- Turning top of a drone's motor: joins magnet ring, shaft and propeller. Datum: top of the upper bearing's inner ring, on the shaft's axis, z up.
- Shaft: 15 mm. Its head draws the part down on the bearing from z 9.
- Magnet ring: 122 mm outside, 118 inside, top face at z −1. Its magnets are 112 mm inside and reach up to z −4.5.
- Propeller hub: 64 mm across, with two arms, 34 mm wide, that reach radius 57 along the x axis; seated at z 9, with four M4 screws on a 52 mm circle, at 25° either side of the y axis.
- Below: coils reach z 0.5 between radii 39 and 52; the fixed bearing housing reaches z 2 between radii 13.6 and 19.5.
- Loads at up to 3,400 rpm: 390 N of lift, 22 N m of torque, and about 27 N m that tips the propeller in forward flight.
- The windings need cooling air. Spray, dust; 4,000 a year.

The tipping moment sets the shape. It turns round the bell at every revolution and gathers where the roof meets the shaft. The roof is 3 mm thick at radius 34 and grows to 5.5 mm near the hub, which makes it 3.4 times as strong in bending, and a 2 mm radius blends it in.

Air goes out through the rim: twenty vents, 14 mm wide, with ten vanes under the roof that drive it. The vanes end 1 mm above the coils.

With vanes, vents and screw bosses the part suits die-casting in A380, and 4,000 a year pay for the tool. Shaft bore and the 118 mm spigot are then turned in one chucking, so magnets and shaft run true to each other. The spigot stands 3 mm deep in the ring and is bonded.

The roof alone is too thin for the propeller's M4 screws. Bosses below it give 8.5 mm of thread. Powder coat protects the rest, save the threads and the clamped faces at z 0 and z 9. These stay bare, as a coat there would creep and let the screws of shaft and propeller slacken.

The part in FreeCAD (millimetres):

```python
"""Motor bell. Height 72 in this program is the brief's z 0."""

from math import cos, radians, sin, tan
import FreeCAD as App
import Part
from FreeCAD import Vector

LEAD_IN = 0.5  # the chamfer at the mouth of a fit
STATOR_Z = 44
STATOR_H = 24
SHAFT_D = 15
BEARING_Z = 38
SPACER_L = 14
LOWER_BEARING, UPPER_BEARING = (35, 11, 21.4), (32, 9, 20.4)  # 6202 and 6002: outside, width and inner ring; the upper one passes the lower one's seat freely
SPACER_Z = BEARING_Z + LOWER_BEARING[1]
BEARING_TOP = SPACER_Z + SPACER_L + UPPER_BEARING[1]
MOTOR_PCD = 52
HUB_SCREWS = [(MOTOR_PCD / 2 * cos(radians(a)), MOTOR_PCD / 2 * sin(radians(a))) for a in (65, 115, 245, 295)]
BELL_D, BELL_RIM, BELL_TOP, VENTS, VENT_W = 122, 71, 81, 20, 14
RING_BORE, MAGNET_BORE = 118, 112

ORIGIN, UP, DOWN = Vector(0, 0, 0), Vector(0, 0, 1), Vector(0, 0, -1)


def outline(corners):
    """A face in the XZ plane through corners (x, z) or (x, z, radius)."""
    corners = [(*c, 0)[:3] for c in corners]
    points = [Vector(x, 0, z) for x, z, radius in corners]
    bends = []
    for i, (x, z, radius) in enumerate(corners):
        p = points[i]
        if not radius:
            bends.append((p,))
            continue
        u = (points[i - 1] - p).normalize()
        v = (points[(i + 1) % len(points)] - p).normalize()
        half = u.getAngle(v) / 2
        setback = radius / tan(half)
        middle = p + (u + v).normalize() * (radius / sin(half) - radius)
        bends.append((p + u * setback, middle, p + v * setback))
    edges = []
    for i, bend in enumerate(bends):
        edges.append(Part.LineSegment(bends[i - 1][-1], bend[0]).toShape())
        if len(bend) == 3:
            edges.append(Part.Arc(*bend).toShape())
    return Part.Face(Part.Wire(edges))


def lean(height, draft):
    return height * tan(radians(draft))


def pad(x0, x1, y0, y1, z0, z1, draft):
    """Extrudes a rectangle from z0 to z1, narrowing by the draft on the way."""
    wires = []
    for z, d in ((z0, 0), (z1, lean(abs(z1 - z0), draft))):
        corners = [(x0 + d, y0 + d), (x1 - d, y0 + d), (x1 - d, y1 - d), (x0 + d, y1 - d), (x0 + d, y0 + d)]
        wires.append(Part.makePolygon([Vector(x, y, z) for x, y in corners]))
    return Part.makeLoft(wires, True, True)


def turned(profile):
    """Revolves corners (radius, z) about the z axis."""
    return outline(profile).revolve(ORIGIN, UP, 360)


STATOR_TOP = STATOR_Z + STATOR_H
BELL_BOSS_Z, BELL_ROOF, BELL_SHOULDER, VENT_SILL = BELL_TOP - 8.5, BELL_TOP - 3, BELL_TOP - 5, BELL_TOP - 6.5
BELL_ROOT, BELL_ROOT_R = BELL_TOP - 5.5, 2  # the roof thickens toward its hub and blends into it, for the propeller's turning moment
BELL_HOLES = [Part.makeCylinder(4 / 2, BELL_TOP - BELL_BOSS_Z + 3, Vector(x, y, BELL_TOP + 1), DOWN) for x, y in HUB_SCREWS]
BELL_ROOM = [(9.75, BEARING_TOP - 6), (MAGNET_BORE / 2 + 0.3, BEARING_TOP - 6), (MAGNET_BORE / 2, BELL_SHOULDER), (34, BELL_ROOF), (10, BELL_ROOT, BELL_ROOT_R)]


def bell_vents():
    vent = pad(MAGNET_BORE / 2 - 2, BELL_D / 2 + 2, -VENT_W / 2, VENT_W / 2, BELL_TOP, VENT_SILL, 3)
    return [vent.rotated(ORIGIN, UP, n * 360 / VENTS) for n in range(VENTS)]


r, spigot, bore = BELL_D / 2, RING_BORE / 2 - 0.02, SHAFT_D / 2
nose = [(spigot - LEAD_IN, STATOR_TOP), (spigot, STATOR_TOP + LEAD_IN)]
mouth = [(bore + LEAD_IN, BELL_TOP), (bore, BELL_TOP - LEAD_IN)]

bell = turned([(bore, BEARING_TOP), (MAGNET_BORE / 2 - 3, BEARING_TOP), (MAGNET_BORE / 2 - 3, STATOR_TOP), *nose,
               (spigot, BELL_RIM), (r, BELL_RIM), (r - 0.2, BELL_ROOF, 1.5), (34, BELL_TOP), *mouth])
bell = bell.cut(turned(BELL_ROOM))

boss_h = BELL_ROOF + 0.5 - BELL_BOSS_Z
bosses = [Part.makeCone(9.5 / 2, 9.5 / 2 - lean(boss_h, 3), boss_h, Vector(x, y, BELL_ROOF + 0.5), DOWN) for x, y in HUB_SCREWS]

# vanes throw the cooling air out through the rim
vane = pad(36, MAGNET_BORE / 2 + 1, -1.2, 1.2, BELL_ROOF - 0.1, VENT_SILL - 1, 3)
vanes = [vane.rotated(ORIGIN, UP, 180 / VENTS + n * 720 / VENTS) for n in range(VENTS // 2)]

bell = bell.multiFuse(bosses + vanes).removeSplitter()
bell = bell.cut(bell_vents() + BELL_HOLES)

result = bell
Part.show(result)
```
